The stern light of a small boat sits on a flat panel of its canopy. This part covers the light's circuit board, lets red light out and keeps the board in place.

- Datum: the light's centre, on the panel's upright midline, at the top of a rubber gasket, y along the light, z outward.
- Board: 18 × 189 × 1.6 mm, lying on the gasket. It may be pressed down at x ±6, at y 0 and ±65.
- Two tapping screws of 2.9 mm come from behind at x 0, y ±98, and stand 6.5 mm above the gasket.
- The rim must press on the gasket all round.
- Sun, spray and knocks on the beach.
- 300 a year.

Cover, screw bosses and board clamps can be one moulding. Polycarbonate, left clear, lets the light of red LEDs out and is tough enough for knocks. It must be a UV-stabilised grade, as plain polycarbonate yellows and turns brittle in the sun.

Red is the wrong colour for a stern light at night: the collision regulations ask for white astern, and red marks a vessel's port side. The clear cover suits both colours, so the LEDs decide: red ones meet the brief, white ones the regulations. No cover can settle that, and the choice is put to the lead engineer, with white as the safe one. With red LEDs the boat must not run in the dark.

The outline is a slot of 24 × 218 mm, 9 mm high. Its walls are 2.6 mm at the rim, which gives the gasket an even band and leaves the board about 0.3 mm at each side. The front is also 2.6 mm thick, so the moulding cools evenly. Inside and outside taper by 3° to leave the mould, and the front edge is rounded by 3 mm.

Six pegs, 2 mm across at their tips, stop 1.6 mm above the rim and hold the board on the gasket. The six screw bosses start 6 mm across. The two at the ends so clear the board's ends by 0.5 mm, and the other four pass through holes in the board. Their blind holes are 7 mm deep for 6.5 mm of screw, and 2 mm of plastic closes them in front.

The two end screws alone would not press the rim on the gasket all round. Even 0.1 N/mm² under its two long sides is 0.5 N/mm, and between screws 196 mm apart that would bow the cover (E 2300 N/mm², I about 560 mm⁴) by 5 × 0.5 × 196⁴ / (384 × 2300 × 560) = 7 mm, where the gasket gives only tenths. The pegs would push the middle further off. So the cover has four more such bosses, at x 0, y ±20 and ±59. At 40 mm between screws the same load bows it by about 0.01 mm, and even 50 N from the two pegs at y 0 adds only 50 × 40³ / (48 × 2300 × 560) = 0.05 mm.

The four bosses need holes at the same places in the neighbours. The board's designer is asked for 7 mm holes, which leave about 0.5 mm round each boss, with LEDs and tracks kept clear of them. The designers of gasket and panel are asked for 3.4 mm holes, and four more of the same screws go in from behind.

The part in CadQuery (millimetres):

```python
"""Light lens."""

import cadquery as cq

SIDES = (1, -1)
LIGHT = (24, 218, 9)
LIGHT_SCREWS_Y = (20, 59, 98)  # close enough to press the rim on the gasket; the inner four bosses pass through the board
LENS_WALL = 2.6
BOARD_T = 1.6
LIGHT_HOLES = [(0, side * y) for side in SIDES for y in LIGHT_SCREWS_Y]

width, length, height = LIGHT
cavity = (
    cq.Workplane("XY")
    .slot2D(length - 2 * LENS_WALL, width - 2 * LENS_WALL, 90)
    .extrude(height - LENS_WALL, taper=3)
)
pegs = (  # pegs hold the board down
    cq.Workplane("XY")
    .pushPoints([(side * 6, y) for side in SIDES for y in (-65, 0, 65)])
    .eachpoint(cq.Solid.makeCone(1, 1.2, height - BOARD_T - 2, pnt=cq.Vector(0, 0, BOARD_T)))
)
screws = cq.Workplane("XY").pushPoints(LIGHT_HOLES)
bosses = screws.eachpoint(cq.Solid.makeCone(3, 3.2, height - 2))
holes = screws.eachpoint(cq.Solid.makeCone(1.22, 1.15, height - 2))

lens = (
    cq.Workplane("XY")
    .slot2D(length, width, 90)
    .extrude(height, taper=3)
    .faces(">Z")
    .edges()
    .fillet(3)
    .cut(cavity)
    .union(pegs)
    .union(bosses)
    .cut(holes)
)

result = lens
```
